Design the upper half of a pump housing for a pool cleaner, with ducts to a front and a rear outlet. It carries 64 l/min at up to 0.07 bar.

Datum: the pump axis on the flat pump floor, y backward, z up.
- Floor plate, 2 mm thick, below: eight 2.9 × 9.5 mm thread-forming screws from underneath, at x = ±28.5 and y = −140, −52, 54 and 180.
- Outlets: throats of 42 × 18 mm centred at z = 20.7, y = −167.6 and +207.6. They face outward and 31° upward. The floor plate rises to them. Leave 0.5 mm.
- Turning sleeve: 68.4 mm in diameter, top at z = 22.9. A lug on top, 10° wide, rises to 25.3 at the sleeve's edge. It swings 180°, from the right over the rear to the left, and your part must stop it at both ends.
- Dry housing above: underside at z = 26, with a round boss of 46.6 mm reaching down to 23.5.

Sand passes through. Make 30,000 a year.

One moulding can form the pump chamber, both ducts and the sleeve's stops, which saves joints that would leak. I choose ABS, injection moulded. It is stiff, and 0.07 bar loads it lightly: about 120 N of lift, or 15 N on each screw.

The chamber has a radius of 35.4 mm at the floor, which after draft leaves at least 0.9 mm round the sleeve for sand. Its roof at z = 23.5 clears the sleeve by 0.6 mm. The ducts are 44 mm wide. They run level at the chamber's full height, then rise at 31° to the outlets with a height of 20 mm, which is still larger than the throats.

The roof is 2.5 mm thick and the sides 2 mm. A 47 mm hole takes the boss of the dry housing. From it a slot of 190° runs round the rear. The lug covers 10°, so the slot's ends stop it after 180°.

Eight bosses, 9 mm high and tied to the walls by ribs, take the screws. The inside is open downward, so a plain core forms it.

CAD program (CadQuery, mm):

```python
"""Pump cover. The brief's datum, the pump axis on the pump floor, lies at (0, -20, 78) here."""

import math
import cadquery as cq

WALL = 2.5
THIN = 2
DRAFT = 1
FINE_DRAFT = 0.6
FAR = 300
SMALL = (2.9, 2.3, 3.2, 6.5)
PILOT = 1
BOSS = 3
NOZZLE_AT, NOZZLE_TILT = (-192.75, 101.75), math.degrees(math.atan(3 / 5))
NOZZLE_DEPTH = 6
PUMP_Y = -20
PUMP_FLOOR = 78
PUMP_ROOF = 101.5
PUMP_R = 35.4
DUCT_W = 44
DUCT_MOUTH = 20
ROOF_HOLE = 47
DIVERTER_R = 34.2
LUG_ANGLE = 10
DUCT_GAP = 0.5
DUCT_SCREWS = [(x, y) for y in (-160, -72, 34, 160) for x in (28.5, -28.5)]
CORE_Z = (104, 136, 172)
NOZZLE = cq.Plane(
    origin=(0, *NOZZLE_AT),
    xDir=(1, 0, 0),
    normal=(0, -math.cos(math.radians(NOZZLE_TILT)), math.sin(math.radians(NOZZLE_TILT))),
)
PUMP = (0, PUMP_Y)


def tan(angle):
    return math.tan(math.radians(angle))


def polar(radius, angle):
    return radius * math.cos(math.radians(angle)), radius * math.sin(math.radians(angle))


def pegs(points, diameter, wide, narrow, draft=FINE_DRAFT):
    """Round bosses or core pins, of that diameter at height wide."""
    length = narrow - wide
    peg = cq.Solid.makeCone(diameter / 2, diameter / 2 - length * tan(draft), length)
    return (
        cq.Workplane("XY", origin=(0, 0, wide))
        .pushPoints(points)
        .eachpoint(lambda loc: peg.moved(loc), useLocalCoordinates=True)
    )


def duct_line(level, side, past=0.0):
    """y and z from nose to tail: level at that height, and rising at each end to the nozzle, side off its axis."""
    end = NOZZLE.toWorldCoords((0, side, past - NOZZLE_DEPTH - DUCT_GAP))
    half = [(end.y, end.z), (end.y + (end.z - level) / tan(NOZZLE_TILT), level)]
    return half + [(-y, z) for y, z in half[::-1]]


def duct(wall, past=0.0, sink=0.0):
    """The pump chamber and both ducts: their water, or with a wall their outside."""
    roof = PUMP_ROOF + (WALL * wall / THIN)
    side = duct_line(PUMP_FLOOR - sink, -DUCT_MOUTH / 2 - sink, past) + duct_line(roof, DUCT_MOUTH / 2 + wall, past)[::-1]
    bottom, top = PUMP_FLOOR - 2, PUMP_ROOF + 15
    return (
        cq.Workplane("XY", origin=(0, 0, bottom))
        .rect(DUCT_W + 2 * wall, 2 * FAR)
        .extrude(top - bottom, taper=DRAFT)
        .union(pegs([PUMP], 2 * (PUMP_R + wall), bottom, top))
        .intersect(cq.Workplane("YZ").polyline(side).close().extrude(FAR, both=True))
    )


ribs = (
    cq.Workplane("XY", origin=(0, 0, PUMP_FLOOR))
    .pushPoints([(x * 0.88, y) for x, y in DUCT_SCREWS])
    .rect(6, 2)
    .extrude(8, taper=DRAFT)
)

roof_hole = (
    cq.Workplane("XY", origin=(*PUMP, PUMP_ROOF - 1))
    .circle(ROOF_HOLE / 2)
    .extrude(CORE_Z[0] - PUMP_ROOF + 1)
)

# its ends stop the diverter
diverter_slot = (
    cq.Workplane("XY", origin=(*PUMP, PUMP_ROOF - 1))
    .moveTo(0, 0)
    .lineTo(*polar(DIVERTER_R + 0.6, -LUG_ANGLE / 2))
    .threePointArc(polar(DIVERTER_R + 0.6, 90), polar(DIVERTER_R + 0.6, 180 + LUG_ANGLE / 2))
    .close()
    .extrude(CORE_Z[0] - PUMP_ROOF + 1)
)

cover = (
    duct(THIN)
    .union(pegs(DUCT_SCREWS, SMALL[BOSS], PUMP_FLOOR, PUMP_FLOOR + 9))
    .union(ribs)
    .cut(duct(0, 1, 1))
    .cut(pegs(DUCT_SCREWS, SMALL[PILOT] + 0.1, PUMP_FLOOR, PUMP_FLOOR + 9))
    .cut(roof_hole)
    .cut(diverter_slot)
)

result = cover
```
